The turret turns a small robot arm about the vertical and carries its shoulder servo. Datum: turning axis, underside of the turning plate z = 0, x forward; mm.

- Below: servo horn, four M2 on a 14 circle, centre screw head 5.6.
- Rim: 80 across, 1.5 thick, running bare between rings of 74 bore that reach up to z 4.
- Shoulder axis: parallel to y, through x 9.7, z 17.5.
- Shoulder servo: M3 ear screws at x ±24.3, z 12.5 and 22.5, ear faces at y −13.5. Its 20 horn faces −y. The screws are driven from +y with a 4.5 blade.
- M3 pivot screw on the shoulder axis at y 25.5. The moving fork's inner faces are at y ±26.5.
- On the −y side a link end sweeps a 21.5 radius about x −47, z 37.
- A 9 x 14 cable grommet at x 23.5.
- Shoulder stall: 0.78 N m. 500 a year.

One piece of 1.5 mm 5052, laser-cut and folded, gives the running disc and both shoulder supports without a joint. It is powder coated with the rim masked.

Both cheeks fold up from the disc, with outer faces at y ±25.5, 1 mm inside the fork. The servo cheek is 51 wide at its root, so its corners lie 36.1 from the axis and pass the 74 bore. Above the rings it widens to 57 to take the ear screws' standoffs in four 5.4 holes. These are clinched in with their centres only about 4 from the cheek's edge, where about 7 is usual, so the press tool has a nest that backs that edge; without it the sheet bulges and grips them poorly. A wider cheek can't replace the nest: the upper rear standoff's centre lies only 5.4 outside the link end's sweep. A 21 window passes the horn. Its edge is only 4.9 from the centres of the front two standoffs, so the nest backs it there too.

Its rear top corner is rounded to 9. The swinging link end then clears it by 1.4; a square corner would be hit.

The other cheek is 24 wide. Its edge at x 21.7 just lets the driver blade, which reaches in to 22.05, get to the front ear screws. A 4.2 hole takes a clinch nut for the pivot screw.

The part in build123d (millimetres):

```python
"""Turret."""

import math
from build123d import *

T = 1.5
BEND_R = 1.5
BEND_OUT = BEND_R + T
RELIEF_W, RELIEF_DEPTH = 1.5, 1.0
M2_CLEAR = 2.4
SHAFT_OFFSET = 9.7
EAR_PITCH_L, EAR_PITCH_W = 48.6, 10
HORN_PCD, HORN_WINDOW, HORN_CENTRE_HOLE = 14, 21, 8
STANDOFF_D = 5.4  # clinched in a nest that backs the cheek's edge and the window's
CLINCH_HOLE = 4.2
DISC_D = 80
CABLE_HOLE_X, CABLE_HOLE_L, CABLE_HOLE_W, CABLE_HOLE_R = 23.5, 9, 14, 1
GUARD_WALL = 0.8
LINK_W = 25
INNER_Y = 25.5
SHOULDER_H = 17.5
CHEEK_L, CHEEK_ROOT_L, CHEEK_R, CHEEK_WAIST_Z, CHEEK_FLARE = 57, 51, 5, 5.5, 2.5
IDLER_CHEEK_W = 24  # a PH1 blade passes it to the shoulder servo's front screws
CHEEK_REAR_R = 9  # lets the swinging link end pass


def polar(radius, angle):
    return radius * math.cos(math.radians(angle)), radius * math.sin(math.radians(angle))


def ear_spots(shaft_x=0, way=1):
    """The four ear holes of a servo whose shaft is at shaft_x and whose short end points along way."""
    return [(shaft_x + way * (i * EAR_PITCH_L / 2 - SHAFT_OFFSET), j * EAR_PITCH_W / 2) for i in (1, -1) for j in (1, -1)]


def horn_spots(angle=0):
    return [polar(HORN_PCD / 2, angle + 90 * k) for k in range(4)]


def corners(sketch, test):
    return [v for v in sketch.vertices() if test(v.X, v.Y)]


def near(a, b):
    return abs(a - b) < 1e-4


def bend_section(centre, start, angle=90):
    """A bend seen along its axis, from the angle start about its centre."""
    with BuildSketch() as section:
        Circle(BEND_OUT)
        Circle(BEND_R, mode=Mode.SUBTRACT)
        Polygon((0, 0), polar(3 * BEND_OUT, start), polar(3 * BEND_OUT, start + angle), align=None, mode=Mode.INTERSECT)
    return Pos(*centre) * section.sketch


def horn_holes():
    with BuildSketch() as holes:
        Circle(HORN_CENTRE_HOLE / 2)
        with Locations(*horn_spots()):
            Circle(M2_CLEAR / 2)
    return holes.sketch


def side_plane(y):
    """The plane of a side plate whose outer face is at y; the plate is extruded by T from it."""
    return Plane.XZ.offset(-y if y > 0 else -y - T)


TURRET_BEND_Y = INNER_Y - BEND_OUT


def cable_hole(grown):
    with BuildSketch() as hole:
        RectangleRounded(CABLE_HOLE_L + 2 * grown, CABLE_HOLE_W + 2 * grown, CABLE_HOLE_R + grown)
    return hole.sketch


def disc_sketch():
    """What stays flat of the turret; both cheeks are cut from its rim and folded up."""
    with BuildSketch() as disc:
        Circle(DISC_D / 2)
        for x, y, length, align in ((0, -TURRET_BEND_Y, CHEEK_ROOT_L, Align.MAX), (SHAFT_OFFSET, TURRET_BEND_Y, IDLER_CHEEK_W, Align.MIN)):
            with Locations((x, y)):
                Rectangle(length + 2 * RELIEF_W, DISC_D, align=(Align.CENTER, align), mode=Mode.SUBTRACT)
                with GridLocations(length + RELIEF_W, 0, 2, 1):
                    SlotOverall(2 * RELIEF_DEPTH + RELIEF_W, RELIEF_W, rotation=90, mode=Mode.SUBTRACT)
        with Locations((0, -INNER_Y - 1)):
            Rectangle(DISC_D, DISC_D, align=(Align.CENTER, Align.MAX), mode=Mode.SUBTRACT)
        add(horn_holes(), mode=Mode.SUBTRACT)
        with Locations((CABLE_HOLE_X, 0)):
            add(cable_hole(GUARD_WALL), mode=Mode.SUBTRACT)
    return disc.sketch


def servo_cheek_sketch():
    root, half, top = CHEEK_ROOT_L / 2, CHEEK_L / 2, SHOULDER_H + LINK_W / 2
    right = [(root, BEND_OUT), (root, CHEEK_WAIST_Z), (half, CHEEK_WAIST_Z + CHEEK_FLARE), (half, top)]
    with BuildSketch() as cheek:
        Polygon(*right, *[(-x, z) for x, z in reversed(right)], align=None)
        fillet(corners(cheek, lambda x, z: near(z, top) and near(x, half)), CHEEK_R)
        fillet(corners(cheek, lambda x, z: near(z, top) and near(x, -half)), CHEEK_REAR_R)
        with Locations((SHAFT_OFFSET, SHOULDER_H)):
            Circle(HORN_WINDOW / 2, mode=Mode.SUBTRACT)
            with Locations(*ear_spots()):
                Circle(STANDOFF_D / 2, mode=Mode.SUBTRACT)
    return cheek.sketch


def idler_cheek_sketch():
    with BuildSketch() as cheek:
        with Locations((SHAFT_OFFSET, BEND_OUT)):
            Rectangle(IDLER_CHEEK_W, SHOULDER_H + LINK_W / 2 - BEND_OUT, align=(Align.CENTER, Align.MIN))
        fillet(cheek.vertices().group_by(Axis.Y)[-1], CHEEK_R)
        with Locations((SHAFT_OFFSET, SHOULDER_H)):
            Circle(CLINCH_HOLE / 2, mode=Mode.SUBTRACT)
    return cheek.sketch


with BuildPart() as turret:
    extrude(disc_sketch(), T)
    extrude(Plane.YZ * bend_section((-TURRET_BEND_Y, BEND_OUT), 180), CHEEK_ROOT_L / 2, both=True)
    extrude(Plane.YZ.offset(SHAFT_OFFSET) * bend_section((TURRET_BEND_Y, BEND_OUT), 270), IDLER_CHEEK_W / 2, both=True)
    extrude(side_plane(-INNER_Y) * servo_cheek_sketch(), T)
    extrude(side_plane(INNER_Y) * idler_cheek_sketch(), T)

result = turret.part
```
